The tilt hinge of a tablet holds by friction alone, and this washer provides it. One sits at each side of an aluminium arm, round an M8 pivot screw.

- The arm has a round seat at each side, 18.2 mm across and 1 mm deep, with an 8.2 mm bore.
- Outside each washer stands a stainless cheek plate, which does not turn. A spring presses the stack together with 970 N.
- The arm, with both washers already in it, is pushed sideways to the pivot's axis between the plates. The plates then stand 24.5 mm apart; the arm is 22 mm thick.

The hinge must hold 1.2 N m of weight plus a 15 N finger at 123 mm, 3.0 N m in all, and still move smoothly by hand, dry and without grease. Indoors. 400 a year.

Dry phenolic laminate on stainless steel has a friction of about 0.3 and does not seize as bare metals do. The washer is 17.8 mm across, to drop into its 18.2 mm seat, with an 8.2 mm bore.

At 2 mm thick, it stands 1 mm out of the seat. Arm and washers then measure 24 mm, which leaves 0.5 mm between the plates. The edges of the outer face are chamfered 0.5 mm, so that they lead in instead of catching.

The rubbing face that remains runs from 9.2 to 16.8 mm, with a mean radius of 6.7 mm. Two faces give 2 × 0.3 × 970 N × 6.7 mm = 3.9 N m, against the 3.0 N m asked. The pressure is 970 / 155 = 6.3 N/mm², low for laminate.

It is turned from rod and parted off at its finished length. Bonded into its seat, it slips only on the steel.

The part in CadQuery (millimetres):

```python
"""Friction washer. The chamfers of its outer face lead it between the cheek plates."""

import cadquery as cq

LEAD_IN = 0.5
PIVOT_D = 8
WASHER_D = 18
WASHER_T = 2
ARM_BORE = PIVOT_D + 0.2

FRICTION_WASHER_D = WASHER_D - 0.2

washer = (
    cq.Workplane("XY")
    .circle(FRICTION_WASHER_D / 2)
    .circle(ARM_BORE / 2)
    .extrude(WASHER_T)
    .faces(">Z")
    .edges()
    .chamfer(LEAD_IN)
)

result = washer
```
